The hand of an underwater arm needs a frame that holds its jaw cylinder and the pivots of four finger links.

- Datum: the front face of the wrist shaft's flange, on the roll axis; distances run ahead.
- The flange is 56 mm across and 8 mm thick, with four M5 threads on a 45 mm circle, at 45°. Its 28 mm nose, with an O-ring, stands 6 mm ahead.
- Closing oil leaves the flange 20.5 mm to the right and must reach the cylinder's front end. Opening oil comes through the nose.
- Piston: 28 mm, 8 mm thick, with a 4 mm collar ahead and an 18 mm rod; stroke 20.5 mm.
- A spool on the rod comes back to 62.8 mm.
- Link pivots: 8 mm pins, 80 mm long, at 33 mm each side and 84 ahead, and at 64 and 62. The links are 59.6 mm high there, with 10 mm radius.
- 207 bar; 4 kN on each inner pivot at full grip.
- Seawater; 20 a year.

Cylinder and pivots share the grip's force, so I make them one piece, milled from a 6061 block and anodised. A bolted frame would put joints in that path.

Two plates, 10 mm thick and 60 mm apart, hold the pins at both ends: 4,000 / (2 × 10 × 8) = 25 MPa. The holes are reamed 0.03 mm under the pins to grip them. Between the plates a core 60 mm wide holds the cylinder and ends at 62 mm, just short of the spool.

The bore is 42 mm deep: 6 for the nose, 20.5 of stroke, 12 for piston and collar, and a little over 3 to spare. The 20 mm wall ahead of it has two grooves, for rod seal and wiper.

The closing oil runs beside the bore in a 4 mm hole, behind 4.5 mm of wall. A cross hole from the right, plugged, leads it in at the front. A recess 7 mm deep centres the body on the flange, and four long M5 screws pass through the core from the front. The outline tapers from 156 mm at the pivots to 90 at the rear.

The part in CadQuery (millimetres):

```python
"""Gripper body. The origin is on the roll axis, 162 mm behind the flange's front face; ahead is -y, and right, seen from the front, is +x."""

from math import radians, tan
import cadquery as cq

UNDER = 0.03  # a hole that grips a dowel is reamed this much under it
LEAD_IN = 0.5
PITCH_OF = {4: 0.7}
CLEAR = {5: 5.5}
CAP_HEAD = {5: (8.5, 4)}  # across, key
SQUEEZED = 0.8
GLIDE_DEPTH, GLIDE_W = 2.45, 2.2  # groove of a light-series glide seal, for all that slides or turns under oil pressure
ROLL_FLANGE = 56
ROLL_FLANGE_Y = (-154, -162)
ROLL_PCD = 45
JAW_FEED = 20.5
BODY_Z, SLOT_Z, CORE_X, CORE_Y = 40, 30, 30, -224
BODY_PLAN = [(45, -155), (78, -208), (78, -228), (43, -261)]
JAW_BORE = 28
JAW_ROD = 18
JAW_BORE_Y = -204
INNER_PIVOT = (33, -246)
PIVOT_STEP = (31, 22)
JAW_PIN = 8
NX = (-1, 0, 0)
NY = (0, -1, 0)
BOTH = (1, -1)
POINT = 140


def drilled(at, way, d, depth):
    """A blind hole with a drill point; its way lies in the XY plane."""
    tip = d / 2 / tan(radians(POINT / 2))
    return (
        cq.Workplane(cq.Plane(origin=at, xDir=way, normal=(0, 0, 1)))
        .polyline([(0, 0), (depth + tip, 0), (depth, d / 2), (0, d / 2)])
        .close()
        .revolve(360, (0, 0, 0), (1, 0, 0))
    )


SEAT_DEPTH = SQUEEZED * 1.5  # the recess of an O-ring, 1.5 thick, round a hole
PIVOTS = [INNER_PIVOT, (INNER_PIVOT[0] + PIVOT_STEP[0], INNER_PIVOT[1] + PIVOT_STEP[1])]
BODY_REAR, ROD_SEAL_Y, WIPER_Y = BODY_PLAN[0][1], -212, -220
FLANGE_SEAT_Y = ROLL_FLANGE_Y[1]

piece = (
    cq.Workplane("XY", origin=(0, 0, -BODY_Z))
    .polyline(BODY_PLAN + [(-x, y) for x, y in BODY_PLAN[::-1]])
    .close()
    .extrude(2 * BODY_Z)
)
piece = piece.edges("|Z").edges(">X or <X").fillet(8)
piece = piece.edges("|Z").edges(">Y or <Y").fillet(4)
piece = piece.faces("<Z or >Z").edges().chamfer(1)

# The slot for the jaws, round the core
slot = (
    cq.Workplane("XY", origin=(0, 0, -SLOT_Z))
    .polyline([
        (-90, -270), (90, -270), (90, -150), (CORE_X, -150),
        (CORE_X, CORE_Y), (-CORE_X, CORE_Y), (-CORE_X, -150), (-90, -150),
    ])
    .close()
    .extrude(2 * SLOT_Z)
)
piece = piece.cut(slot)

# Flange seat, jaw bore and rod hole, with the grooves of the rod seal and the wiper
profile = [
    (0, BODY_REAR),
    (ROLL_FLANGE / 2 + LEAD_IN, BODY_REAR),
    (ROLL_FLANGE / 2, BODY_REAR - LEAD_IN),
    (ROLL_FLANGE / 2, FLANGE_SEAT_Y),
    (JAW_BORE / 2 + LEAD_IN, FLANGE_SEAT_Y),
    (JAW_BORE / 2, FLANGE_SEAT_Y - LEAD_IN),
    (JAW_BORE / 2, JAW_BORE_Y),
    (JAW_ROD / 2, JAW_BORE_Y),
]
for y in (ROD_SEAL_Y, WIPER_Y):
    profile += [
        (JAW_ROD / 2, y + GLIDE_W / 2),
        (JAW_ROD / 2 + GLIDE_DEPTH, y + GLIDE_W / 2),
        (JAW_ROD / 2 + GLIDE_DEPTH, y - GLIDE_W / 2),
        (JAW_ROD / 2, y - GLIDE_W / 2),
    ]
profile += [(JAW_ROD / 2, CORE_Y), (0, CORE_Y)]
piece = piece.cut(cq.Workplane("XY").polyline(profile).close().revolve(360, (0, 0, 0), (0, 1, 0)))

# Body screws
piece = (
    piece.copyWorkplane(cq.Workplane("XZ", origin=(0, CORE_Y, 0)))
    .polarArray(ROLL_PCD / 2, 45, 360, 4)
    .cboreHole(CLEAR[5], CAP_HEAD[5][0] + 1, 8.5, FLANGE_SEAT_Y - CORE_Y)
)

# Jaw feed, with its O-ring's recess
feed = (JAW_FEED, FLANGE_SEAT_Y, 0)
piece = piece.cut(drilled(feed, NY, 4, FLANGE_SEAT_Y - JAW_BORE_Y - 1))
piece = piece.cut(cq.Workplane("XZ", origin=feed).circle((5 + 3) / 2).extrude(SEAT_DEPTH))

# Side port: an M4 thread over its core hole, and a passage to the jaw bore
port = (CORE_X, JAW_BORE_Y + 2, 0)
piece = piece.cut(cq.Workplane("YZ", origin=port).circle(4 / 2).extrude(-5))
piece = piece.cut(drilled(port, NX, 4 - PITCH_OF[4], 5 + 2 * PITCH_OF[4]))
piece = piece.cut(drilled(port, NX, 3, CORE_X - JAW_BORE / 2 + 2))

# Pivot pins
pins = (
    cq.Workplane("XY")
    .pushPoints([(s * x, y) for s in BOTH for x, y in PIVOTS])
    .circle((JAW_PIN - UNDER) / 2)
    .extrude(BODY_Z, both=True)
)
piece = piece.cut(pins)

result = piece
```
